Children can reach the street side of this cabinet air conditioner, where a removable cover closes the 446 x 745 mm case in rain and at -40 to 55 °C. With x from the case's middle, z from 20 mm below it and y outwards, the cover lies on faces at y 199 and meets M4 threads at x ±215.5 (z 47.5, 277.5, 507.5, 737.5), at x 0 (z 30.5, 757.5) and in four posts at x 39 and 121, z 142 and 368. It carries the fan's inlet ring at (80, 255), 181 mm across the mouth with four rivets on a 204 circle, ahead of a fan wheel that begins at y 185, and lets air out of a 350 x 283 condenser at (0, 618.5), sealed by foam outside x ±175 and below z 476; ISO 13857 applies to the fan, the cover is earthed through its screws on bare seats, and 3,000 covers are made a year.

Fingers set the intake's holes. At 6 mm square, ISO 13857 asks for 10 mm to the wheel; the cover's outer face at y 200 gives 15. At 7.2 pitch they are 69% open, as much as 10 mm holes at 12 pitch, and their field is 178.8 mm across, close to the ring's 181 mm mouth.

The exhaust keeps 10 mm holes, 29 x 22 of them, because only the condenser lies behind. Their field stays inside the foam.

A flat sheet of 1.0 mm galvanised steel, 443 x 742, is enough: the case's lips carry its edges, and the four posts hold it beside the intake, so that a push can't move the ring onto the blades. Two ribs sunk 0.8 mm, above and below the intake, stiffen the 431 mm between the side screws. The sheet is punched, ribbed and then powder coated against the rain, with the screws' seats masked: the coat insulates, and the screws earth the cover. Fourteen 4.5 mm holes take the M4 screws, and four of 4.1 the ring's rivets.

The model, in CadQuery:

```python
"""Outdoor cover."""

from math import cos, radians, sqrt
import cadquery as cq

WIDTH, HEIGHT, DEPTH = 446, 745, 200
SHEET = 1.0
RIVET_HOLE = 4.1
M4_HOLE = 4.5
FLANGE = 20
SIDE = WIDTH / 2
BOTTOM, MID, TOP = FLANGE, FLANGE + HEIGHT / 2, FLANGE + HEIGHT
BASE_HOLE_Z = BOTTOM + 10.5
SCREW_INSET = 7.5
CELL, CELL_PITCH = 10, 12
RIB_WIDTH = 20
RIB_DEPTH = 0.8
COVER_INSET, COVER_RIB_OFFSET, COVER_RIB_LENGTH = 1.5, 160, 380
GUARD_CELL, GUARD_PITCH, INTAKE_CELLS = 6, 7.2, 25  # ISO 13857 asks 10 behind this square where children reach; the wheel begins 15 behind the outer face
INTAKE_ROWS = [2 * int(sqrt((INTAKE_CELLS / 2) ** 2 - (k - INTAKE_CELLS // 2) ** 2)) + 1 for k in range(INTAKE_CELLS)]
EXHAUST_AT, EXHAUST_ROWS = (0, 614), (29,) * 22
SIDE_SCREWS = (-345, -115, 115, 345)
OUTER_FAN_AT = (80, 255)
OUTER_RING_CIRCLE = 204
POST_PITCH = (82, 226)


def four(at, dx, dz):
    """The corners of a rectangle about this place."""
    return [(at[0] + s * dx / 2, at[1] + v * dz / 2) for s in (-1, 1) for v in (-1, 1)]


COVER_RIBS = [OUTER_FAN_AT[1] + s * COVER_RIB_OFFSET for s in (-1, 1)]
FAN_POSTS = four(OUTER_FAN_AT, *POST_PITCH)
SCREW_X = SIDE - SCREW_INSET
COVER_SCREWS = {
    "hood": [(SCREW_X, MID + z) for z in SIDE_SCREWS] + [(0, TOP - SCREW_INSET)],
    "side": [(-SCREW_X, MID + z) for z in SIDE_SCREWS],
    "base": [(0, BASE_HOLE_Z)],
}
RING_PITCH = OUTER_RING_CIRCLE * cos(radians(45))
RING_RIVETS = four(OUTER_FAN_AT, RING_PITCH, RING_PITCH)


def every(groups):
    return [place for places in groups.values() for place in places]


def grille(at, rows, pitch):
    """The centres of a field of square holes, from the number of holes in its rows."""
    return [
        (at[0] + (k - (n - 1) / 2) * pitch, at[1] + (r - (len(rows) - 1) / 2) * pitch)
        for r, n in enumerate(rows)
        for k in range(n)
    ]


def rib(z, length, start):  # straight walls at 45 degrees, as the turret's tool forms them
    """A flat rib pressed into the face at this height."""
    root = cq.Sketch().rect(length + 2 * RIB_DEPTH, RIB_WIDTH + 2 * RIB_DEPTH).vertices().fillet(3 + RIB_DEPTH)
    floor = cq.Sketch().rect(length, RIB_WIDTH).vertices().fillet(3)
    return (
        cq.Workplane("XZ", origin=(0, DEPTH - start, z))
        .placeSketch(root, floor.moved(cq.Location(cq.Vector(0, 0, RIB_DEPTH))))
        .loft(ruled=True)
    )


# drawn on the outer face, extruding into the work
cover = (
    cq.Workplane("XZ", origin=(0, DEPTH, 0))
    .moveTo(0, MID)
    .rect(WIDTH - 2 * COVER_INSET, HEIGHT - 2 * COVER_INSET)
    .extrude(SHEET)
)
for z in COVER_RIBS:
    cover = cover.union(rib(z, COVER_RIB_LENGTH, SHEET)).cut(rib(z, COVER_RIB_LENGTH, 0))

cover = (
    cover
    .pushPoints(every(COVER_SCREWS) + FAN_POSTS).circle(M4_HOLE / 2).cutBlind(3 * SHEET)
    .pushPoints(RING_RIVETS).circle(RIVET_HOLE / 2).cutBlind(3 * SHEET)
    .pushPoints(grille(EXHAUST_AT, EXHAUST_ROWS, CELL_PITCH))
    .rect(CELL, CELL)
    .cutBlind(3 * SHEET, clean=False)
    .pushPoints(grille(OUTER_FAN_AT, INTAKE_ROWS, GUARD_PITCH))
    .rect(GUARD_CELL, GUARD_CELL)
    .cutBlind(3 * SHEET, clean=False)
)

result = cover
```
